At a robot's elbow, this hollow corner piece joins the drive's output to the forearm; 120 a year. Measure from the joint's axis and the shoulder face of the output hub, mm.

- Output hub: spigot 173.9 across, 21 long, with twelve radial M6 threads 12.5 from the face and a 6 dowel between two of them, toward the forearm. The drive's housing is 190 across.
- An elastic ring 1.5 thick covers the screws; its seat is 185 across.
- The forearm's axis crosses the joint's axis at right angles, 110 from the face. Its flange, 142.5 across and 12 thick, seats 114 out: pilot 105.9 × 5, eight M6 × 25 on 128, a 6 dowel at radius 64 on the hub's side. A shroud 146 across covers the flange.
- Torque peaks at 800 N m.
- A cable and a fuse inside must be reachable from the side opposite the hub.
- A cap closes that side. It seats 208 from the face, and reaches 111 from the joint's axis, away from the forearm. Two of its four M4 screws stand 55.6 toward the forearm and 66.3 to either side of the joint's axis, the other two 78.4 away from the forearm and 51.7 to either side.

A hollow corner with a large opening on three sides suits a cored sand casting. At 120 a year a die wouldn't pay. I use A356, heat-treated to T6, with 5 mm walls, milled from the three open sides, drilled from round the barrel for the hub's screws and dowel, and painted.

The hub enters a bore of 174 mm, 21 mm deep. Twelve countersunk screws draw the wall onto it. At 800 N m each carries 800 / (12 × 0.087) = 770 N. The seat for the elastic ring is turned to 185 mm over them.

The neck flares from the barrel into the forearm's flange, so the load turns gently at its sides. Toward the hub, though, its underside meets the barrel at about a right angle, 4 mm from the elastic ring's seat, and its top meets the barrel almost as squarely, just under the cap. Left sharp, both corners would gather stress and could tear as the casting cools, so a 3 mm fillet runs all round the neck's root. It leaves about 1.4 mm of plain barrel before the ring's seat. The neck's rim stands 13 mm beyond the flange's seat, round a recess 148 mm across, and hides the flange and the root of the shroud.

The far side is open for cable and fuse. A 14 mm rim there takes four M4 cap screws.

The part in CadQuery (millimetres):

```python
"""Crank housing."""

from math import acos, cos, radians, sin, tan
import cadquery as cq

PITCH = {3: 0.5, 4: 0.7, 5: 0.8, 6: 1.0, 8: 1.25, 10: 1.5, 12: 1.75, 16: 2.0}
TAP_DRILL = {3: 2.5, 4: 3.3, 5: 4.2, 6: 5.0, 8: 6.8, 10: 8.5, 12: 10.2, 16: 14.0}
CLEARANCE = {3: 3.4, 4: 4.5, 5: 5.5, 6: 6.6, 8: 9.0, 10: 11.0, 12: 13.5}
SUNK_HEAD = 2.24  # ISO 10642, times the thread
LEAD_IN = 0.5

# The housing: z runs from its output face to its cap, x along its neck, and the bulge lies opposite.
barrel = 190
bulge = 16
step = 26  # where the bulge begins
neck_at = 110
height = 208
wall = 5
rim = 14
hub = 174  # spigot of the output hub
hub_length = 21
cross_screws = (6, 16, 12)  # thread, length, count
cross_at = 12.5  # from the socket's rim
cap_screw = 4

EGG = 0.8  # radius of the bulge, as a part of the barrel's
STEP_SLOPE = 8
STOCK = 3  # on the castings' machined faces
BAND = 1.5
FLARE = ((0, 1, 1), (0.4, 0.85, 0.98), (0.7, 0.35, 0.7), (0.9, 0.05, 0.16), (1, 0, 0))  # along a neck: what is left of its root's size at the sides, and toward the cap
NECK_FILLET = 3  # round a flared neck's root; it ends 1.4 short of the gap ring's seat

# Where a link's tube is bolted to the housing.
reach = 114  # from the barrel's axis to the seat
root = 182  # diameter of the neck at the barrel's axis
size = 146
flange_circle = 128
flange_screws = (6, 25, 8)
pilot = 106
sunk = 13
thick = 12

PILOT_DEPTH, NECK_RING = 5, 22
DOWEL = (6, 16)

tip = reach + sunk
big, small = barrel / 2, EGG * barrel / 2
centre = small - big - bulge


def egg(inset=0, z=0):
    """Outline of a barrel with its bulge."""
    turn = acos((big - small) / centre)
    ax, ay = (big - inset) * cos(turn), (big - inset) * sin(turn)
    bx, by = centre + (small - inset) * cos(turn), (small - inset) * sin(turn)
    return (
        cq.Workplane("XY", origin=(0, 0, z))
        .moveTo(ax, -ay)
        .threePointArc((big - inset, 0), (ax, ay))
        .lineTo(bx, by)
        .threePointArc((centre - small + inset, 0), (bx, -by))
        .close()
    )


def neck(along, up=0):
    """The neck's own frame: z along the neck, x away from the cap."""
    return cq.Workplane(cq.Plane(origin=(along, 0, neck_at + up), xDir=(0, 0, -1), normal=(1, 0, 0)))


def flared(inset=0):
    """A neck that flows from the whole length of the barrel into a tube's flange."""
    r, sections = (size + 1.5 * sunk) / 2, []
    for along, sides, capward in FLARE:
        half = r + sides * (root / 2 - r) - inset
        long = r + capward * (height - neck_at - 4 - r) - 1.3 * inset
        section = neck(along * tip, (long - half) / 2).ellipse(max((half + long) / 2, half), half)
        sections.append(section.val())
    return cq.Workplane(obj=cq.Solid.makeLoft(sections))


# The housing as cast, outside
slope = tan(radians(STEP_SLOPE))
far = barrel + bulge
below_step = (
    cq.Workplane("XZ")
    .polyline([(0, -1), (far, -1), (far, step + (far - big) * slope), (0, step - big * slope)])
    .close()
    .revolve(360, (0, 0), (0, 1))
)
outside = egg(0.5).extrude(height).cut(below_step)
outside = outside.faces("%CONE").edges("not %LINE").fillet(bulge / 4)
# turned, so that the surface's seam lies clear of the neck
outside = outside.union(cq.Workplane("XY").circle(big).extrude(height).rotate((0, 0, 0), (0, 0, 1), 90))
outside = outside.union(flared())
outside = (
    outside.edges()
    .filter(lambda e: e.BoundingBox().xmin > 1 and e.BoundingBox().xmax < tip - 1)
    .fillet(NECK_FILLET)  # where neck and barrel meet
)

# What the core leaves open in the housing
floor = step + 3 * wall
mouth = hub - 4 * STOCK
throat, lip = pilot - 4 * STOCK, reach - NECK_RING
chamber = egg(wall + 0.5, floor).extrude(height - rim - floor).edges("not |Z").fillet(3)
room = (
    flared(wall + 1)
    .cut(neck(lip).rect(2 * height, 2 * height).extrude(tip))
    .union(neck(lip - 1).circle(throat / 2).extrude(tip + 2 - lip))
    .union(chamber)
    .union(egg(rim + 1, floor + 1).extrude(height - floor))
    .union(cq.Workplane("XY", origin=(0, 0, -1)).circle(mouth / 2).extrude(floor + 3))
)
part = outside.cut(room)

# The socket for the elbow's hub: bore, seat of the gap ring, countersinks and dowel hole. The screws draw its wall onto the hub.
bore = (
    cq.Workplane("XZ")
    .polyline([(0, 0), (hub / 2 + LEAD_IN, 0), (hub / 2, LEAD_IN), (hub / 2, hub_length), (0, hub_length)])
    .close()
    .revolve(360, (0, 0), (0, 1))
)
band_seat = barrel - 2 - 2 * BAND
part = part.cut(bore).cut(cq.Workplane("XY").circle(big + 1).circle(band_seat / 2).extrude(hub_length))

head, hole = SUNK_HEAD * cross_screws[0] + 0.4, CLEARANCE[cross_screws[0]]
depth = (barrel - hub) / 2
countersink = (
    cq.Workplane("XY")
    .polyline([(-depth, 0), (-depth, hole / 2), ((hole - head) / 2, hole / 2), (1, head / 2 + 1), (1, 0)])
    .close()
    .revolve(360, (0, 0), (1, 0))
    .rotate((0, 0, 0), (1, 0, 0), 45)
    .val()
)
part = part.cut(
    cq.Workplane("XY", origin=(0, 0, cross_at))
    .polarArray(band_seat / 2, 180 / cross_screws[2], 360, cross_screws[2])
    .eachpoint(lambda at: countersink.moved(at), True)
)
part = part.cut(cq.Workplane("YZ", origin=(0, 0, cross_at)).circle(DOWEL[0] / 2).extrude(big))

# Four cap screws over the housing's rim
inset = wall + cap_screw / 2 + 1.5
cap_screws = [((big - inset) * cos(radians(a)), (big - inset) * sin(radians(a))) for a in (-50, 50)]
cap_screws += [(centre + (small - inset) * cos(radians(a)), (small - inset) * sin(radians(a))) for a in (-130, 130)]
part = part.cut(
    cq.Workplane("XY", origin=(0, 0, height)).pushPoints(cap_screws).circle(cap_screw / 2).extrude(-(rim + 4))
)

# The tube's seat: pilot bore, sunk face, threads and dowel hole
pilot_floor = reach - PILOT_DEPTH - 1
pilot_bore = (
    cq.Workplane("XZ", origin=(0, 0, neck_at))
    .polyline([
        (pilot_floor, 0),
        (pilot_floor, pilot / 2),
        (reach - LEAD_IN, pilot / 2),
        (reach, pilot / 2 + LEAD_IN),
        (reach, 0),
    ])
    .close()
    .revolve(360, (0, 0), (1, 0))
)
part = part.cut(pilot_bore).cut(neck(reach).circle(size / 2 + 1).extrude(sunk))

# Blind threads, drilled three pitches deeper.
d, count = flange_screws[0], flange_screws[2]
thread = flange_screws[1] - thick + 2
for diameter, deep in ((TAP_DRILL[d], thread + 3 * PITCH[d]), (d, thread)):
    part = part.cut(
        neck(reach)
        .polarArray(flange_circle / 2, 180 / count, 360, count)
        .circle(diameter / 2)
        .extrude(-deep)
    )
part = part.cut(neck(reach).pushPoints([(flange_circle / 2, 0)]).circle(DOWEL[0] / 2).extrude(-DOWEL[1] / 2))

result = part
```
